A tiller's gearbox stands on two cross rails, and this is the left of the two pieces that join them. Take the machine's middle as y 0, x forwards from the rotor's axis, and the rails' top as z 0.

- The rails are 30 mm wide, centred at x -180 and x 70. Each takes an M10 bolt at y 156.
- The gearbox's 12 mm base plate lies on top of your part, from x -124 to 48 and out to y 143. Its M10 bolts are at x -105 and x 30, both at y 125.
- The gearbox must be shifted a few millimetres fore and aft at assembly, to line up with a shaft that is already in place.

When the drive's clutch slips, the gearbox tries to tip, and a rail bolt then pulls or pushes with about 3 kN. It works in rain and mud. 300 a year.

Between the rear rail and the nearest gearbox bolt there are 75 mm, so 3 kN bends the piece with 225 N·m. A flat 6 mm strip, 74 mm wide beside the bolt hole, would see about 500 MPa. Turning up the outer edge to 50 mm brings that down to about 60 MPa, and 6 mm mild steel S235 is then ample.

So it is a laser-cut sheet with one fold, at 8 mm inside radius. It is 310 mm long, from x -200 to 110, which covers both rails. The flat starts at y 105, under the edge of the base plate, and the upright stands at y 187, clear of the rail bolts' heads.

The holes for the rails are slots, 17 × 11 mm, which let the gearbox move 3 mm each way along x. The two holes for the base plate are plain 11 mm. The upright's rear corner is cut off at a slant. Powder coat protects it.

CAD program (FreeCAD, mm):

```python
"""Tray left."""

import math

import FreeCAD as App
import Part
from FreeCAD import Vector

M10 = 11
RAILS = (-180, 70)
TRAY_Y = 187
TRAY_T = 6
TRAY_BOLT_Y = 156
BED_BOLTS = [(x, 125) for x in (-105, 30)]
BEND_R = 8

inner_y = TRAY_Y - TRAY_T / 2
outer_y = TRAY_Y + TRAY_T / 2

# a sheet bent up along its outer edge
bend_y = inner_y - BEND_R
bend_z = TRAY_T + BEND_R


def bend(r):
    """Quarter arc of the bend, from the floor to the upright."""
    d = r * math.sqrt(0.5)
    return Part.Arc(
        Vector(-200, bend_y, bend_z - r),
        Vector(-200, bend_y + d, bend_z - d),
        Vector(-200, bend_y + r, bend_z),
    ).toShape()


profile = Part.Wire([
    Part.makeLine(Vector(-200, 105, 0), Vector(-200, bend_y, 0)),
    bend(BEND_R + TRAY_T),
    Part.makeLine(Vector(-200, outer_y, bend_z), Vector(-200, outer_y, 50)),
    Part.makeLine(Vector(-200, outer_y, 50), Vector(-200, inner_y, 50)),
    Part.makeLine(Vector(-200, inner_y, 50), Vector(-200, inner_y, bend_z)),
    bend(BEND_R),
    Part.makeLine(Vector(-200, bend_y, TRAY_T), Vector(-200, 105, TRAY_T)),
    Part.makeLine(Vector(-200, 105, TRAY_T), Vector(-200, 105, 0)),
])
tray = Part.Face(profile).extrude(Vector(310, 0, 0))

corner = Part.Face(Part.makePolygon([
    Vector(-200, -200, 16),
    Vector(-158, -200, 50),
    Vector(-200, -200, 50),
    Vector(-200, -200, 16),
])).extrude(Vector(0, 400, 0))


def slot(x, y, length, width):
    """Slot along X through the tray floor, length over its round ends."""
    r = width / 2
    h = length / 2 - r
    wire = Part.Wire([
        Part.makeLine(Vector(x - h, y - r, 0), Vector(x + h, y - r, 0)),
        Part.Arc(Vector(x + h, y - r, 0), Vector(x + h + r, y, 0), Vector(x + h, y + r, 0)).toShape(),
        Part.makeLine(Vector(x + h, y + r, 0), Vector(x - h, y + r, 0)),
        Part.Arc(Vector(x - h, y + r, 0), Vector(x - h - r, y, 0), Vector(x - h, y - r, 0)).toShape(),
    ])
    return Part.Face(wire).extrude(Vector(0, 0, TRAY_T))


slots = [slot(x, TRAY_BOLT_Y, M10 + 6, M10) for x in RAILS]  # to bring the gearbox in line with the cross shaft
bolts = [Part.makeCylinder(M10 / 2, TRAY_T, Vector(x, y, 0)) for x, y in BED_BOLTS]

result = tray.cut(corner)
for tool in slots + bolts:
    result = result.cut(tool)
Part.show(result)
```
